This part lines an exhaust port in the side of a window cleaning robot and hides what lies behind. 100,000 are needed a year, two per robot.

Datum: body centre, x outward, z up from the glass; mm.

- Window in the side wall: 52.2 wide, z 61.9 to 78.1; corner radii 10.1 below and 2.6 above.
- The wall's outer face leans, in the middle, from x 65.3 at z 62 to x 57.2 at z 78, and it bows: at the window's ends it lies 1.1 further in. Its inner face lies 2.9 deeper, and in the middle turns almost upright below z 61.2, at x 62.5. The part is fitted from inside.
- Air duct: ends at x 49.5 with an opening 39 wide, z 65 to 76, centred on the window.
- Air: 1 litre a second outward, warm and damp.
- Load: handling only. The part is in plain view.

The port is a shallow box with a slotted floor, moulded in ABS and painted. It reaches from the duct's end at x 49.5 out to the leaning wall and stands 0.2 mm proud of it, so it lines the window over its full depth.

A flange 1.3 mm thick and 1.4 mm wide, but only 0.8 mm along the bottom, runs round the box 3.0 mm under the outer face. It lies behind the wall with 0.1 mm for cement, and the part cannot be pushed out through the window. At the full 1.4 mm the flange's lower edge would lie at z 60.6 and run up to 0.16 mm into the wall over the middle 17 mm, because the wall's inner face turns upright there. At 0.8 mm it ends at z 61.2, which keeps the 0.1 mm and still leaves 0.7 mm behind the wall. The mould parts at this flange, and the sides draft 0.6° both ways from it.

Nine upright slots of 2.8 x 10 mm at 4.4 mm pitch span 38 mm, just inside the duct's opening. They give 237 mm², so 1 litre a second leaves at about 4 m/s. The bars between them are 1.6 mm wide.

CAD program (build123d, mm):

```python
"""Lines the right-hand exhaust port; its flange is cemented behind the cover's wall."""

from functools import cache
from math import cos, hypot, radians, sin, sqrt
from build123d import *

WALL = 1.8
DRAFT = 1
RIB_DRAFT = 0.6
PLAY = 0.1
HEIGHT = 92
SHELL_R = 69
DOME_R = 300  # the crown, the middle of the robot's roof, is part of a sphere
DOME_Z = HEIGHT - DOME_R
STEP = 7  # crown over the roof's lower parts
CROWN_X = 52.4  # upper edge of the leaning wall, in the middle
STRIP_W = 4  # how far the wall leans out from the crown down to the roof's lower parts
STEP_TILT = 26.5  # of the plane in which each edge of the crown lies
TRIM_T = 1.2
TRIM_BED = TRIM_T + PLAY
PORT_W = 52
PORT_Z = (62, 78)
PORT_R = (10, 2.5)  # lower and upper corners
PORT_BACK_X = 49.5
PORT_WALL, PORT_FLANGE, PORT_PROUD = 1.3, 1.4, 0.2
PORT_FLANGE_LOW = 0.8  # the flange's width along the bottom, where the wall's inner face turns upright
PORT_SEAT = WALL + TRIM_BED - 0.1  # depth of the flange under the wall's outer face
LOUVRE_W, LOUVRE_H, LOUVRE_PITCH, LOUVRES = 2.8, 10, 4.4, 9


def dome_z(x, y, depth=0):
    return DOME_Z + sqrt((DOME_R - depth) ** 2 - x * x - y * y)


def drafted(sketch, wide, narrow, angle=DRAFT):
    """A prism along z that has the sketch's size at z = wide and tapers toward z = narrow."""
    face = sketch.face().moved(Pos(0, 0, wide))
    return Solid.extrude_taper(face if (narrow - wide) * face.normal_at().Z > 0 else -face, (0, 0, narrow - wide), angle)


def prism(sketch, low, high):
    return Solid.extrude(sketch.face().moved(Pos(0, 0, low)), (0, 0, high - low))


@cache
def step_cone(depth):
    """All that lies further in than this depth under the leaning wall's outer face: a cone about a tilted axis through the centre of the crown's sphere."""
    axis = Vector(cos(radians(STEP_TILT)), 0, -sin(radians(STEP_TILT)))
    edges = [Vector(x, 0, dome_z(x, 0, down) - DOME_Z) for x, down in ((CROWN_X, 0), (CROWN_X + STRIP_W, STEP))]
    (a0, r0), (a1, r1) = ((edge.dot(axis), edge.cross(axis).length) for edge in edges)
    slope = (r1 - r0) / (a1 - a0)
    start, end = (r0 + slope * (a - a0) - depth * hypot(1, slope) for a in (-DOME_R, 0))
    return Solid.make_cone(start, end, DOME_R, Plane(Vector(0, 0, DOME_Z) - axis * DOME_R, (0, 1, 0), axis))


def port_tunnel(grow, wide=None, narrow=None):
    """The right-hand exhaust port's outline, run along x; with wide and narrow, drafted between these x."""
    with BuildSketch() as outline:
        with Locations((0, sum(PORT_Z) / 2)):
            Rectangle(PORT_W + 2 * grow, PORT_Z[1] - PORT_Z[0] + 2 * grow)
        lower, upper = outline.vertices().group_by(Axis.Y)
        fillet(lower, PORT_R[0] + grow)
        fillet(outline.vertices().group_by(Axis.Y)[-1], PORT_R[1] + grow)
    run = drafted(outline.sketch, wide, narrow, RIB_DRAFT) if wide else prism(outline.sketch, PORT_BACK_X - 5, SHELL_R)
    return run.moved(Location(Plane.YZ))


with BuildPart() as liner:
    add(port_tunnel(0, PORT_BACK_X, SHELL_R) - step_cone(PORT_SEAT + PORT_WALL / 2))
    add(step_cone(-PORT_PROUD), mode=Mode.INTERSECT)
    add(port_tunnel(0.1, SHELL_R, PORT_BACK_X) & step_cone(PORT_SEAT + PORT_WALL / 2))
    add((port_tunnel(PORT_FLANGE) & step_cone(PORT_SEAT)) - step_cone(PORT_SEAT + PORT_WALL))
    split(bisect_by=Plane.XY.offset(PORT_Z[0] - PORT_FLANGE_LOW), keep=Keep.TOP)  # trims only the flange
    add(port_tunnel(-PORT_WALL, SHELL_R, PORT_BACK_X + PORT_WALL), mode=Mode.SUBTRACT)
    with BuildSketch(Plane.YZ.offset(PORT_BACK_X - 1)):  # louvres
        with Locations((0, sum(PORT_Z) / 2 + 0.5)):
            with GridLocations(LOUVRE_PITCH, 0, LOUVRES, 1):
                SlotOverall(LOUVRE_H, LOUVRE_W, rotation=90)
    extrude(amount=PORT_WALL + 1.5, mode=Mode.SUBTRACT)

result = liner.part
```
